A lift truck's forks hang on two leaf chains, and this piece ties the fixed end of one to a steel block on the mast. The block is 30 mm high with an M16 thread right through; from its underside as datum, the chain's end pin, 6 mm in diameter, lies 74 mm up, a 14.8 mm high lock nut goes on top of the block, and a moving crossbar passes 12 mm below, so nothing may stick out there. The chain, LH1044 to ISO 4347, ends in two packs of plates 15 mm high, each 4.9 mm thick with 4.9 mm between them, and the next link's plates begin 8.4 mm above the pin; it pulls with 7.6 kN at every lift, and 600 are needed a year.

The pull changes with every lift and a failure could drop the load, so I use heat-treated 42CrMo4 and make thread and head from one piece, with no weld. It is turned from bar, then the comb is milled and the pin's hole reamed.

The M16 shank is 52 mm long: 30 in the block, 14.8 for the nut and about 7 to spare under the head. It ends flush with the block's underside. In the thread 7.6 kN gives 48 MPa.

The 26 mm head has two slots, 5.2 mm wide, for the chain's packs. The 4.7 mm finger between them supports the pin in the middle, so the pin is sheared rather than bent. That finger takes half the pull, and the pin presses on it with 3.8 kN / (4.7 × 6 mm) = 135 MPa.

The slots reach 9 mm below the pin, 1.5 mm past the plates. The head ends 7.9 mm above it, just short of the next link.

The model, in OpenSCAD:

```openscad
// Chain anchor. Holds a chain to the outer mast. z = 0 is the underside of its head, 52 above the block's underside

$fn = 96;
eps = 0.01;

SIDES = [1, -1];
ANCHOR_EYE = 22;

ANCHOR_SHANK = 52;
ANCHOR_D = 26;
ANCHOR_HEAD = ANCHOR_EYE + 7.9;

// ISO 4347 clevis: the inner link's two packs lie each side of a 4.7 finger
COMB_SLOT = 5.2;
COMB_X = 4.95;
COMB_FLOOR = ANCHOR_EYE - 9;

// (diameter, z)
CHAIN_ANCHOR = [
    [0, -ANCHOR_SHANK],
    [13, -ANCHOR_SHANK],
    [16, 1.5 - ANCHOR_SHANK],
    [16, 0],
    [ANCHOR_D, 0],
    [ANCHOR_D, ANCHOR_HEAD - 1],
    [ANCHOR_D - 2, ANCHOR_HEAD],
    [0, ANCHOR_HEAD]
];

// A round piece, from the (diameter, z) of its half section.
module turned(profile) {
    rotate_extrude()
        polygon([for (p = profile) [p[0] / 2, p[1]]]);
}

difference() {
    turned(CHAIN_ANCHOR);

    for (s = SIDES)
        translate([s * COMB_X - COMB_SLOT / 2, -ANCHOR_D / 2 - eps, COMB_FLOOR])
            cube([COMB_SLOT, ANCHOR_D + 2 * eps, ANCHOR_HEAD - COMB_FLOOR + eps]);

    translate([-ANCHOR_D / 2 - eps, 0, ANCHOR_EYE])
        rotate([0, 90, 0])
            cylinder(d = 6, h = ANCHOR_D + 2 * eps);
}
```
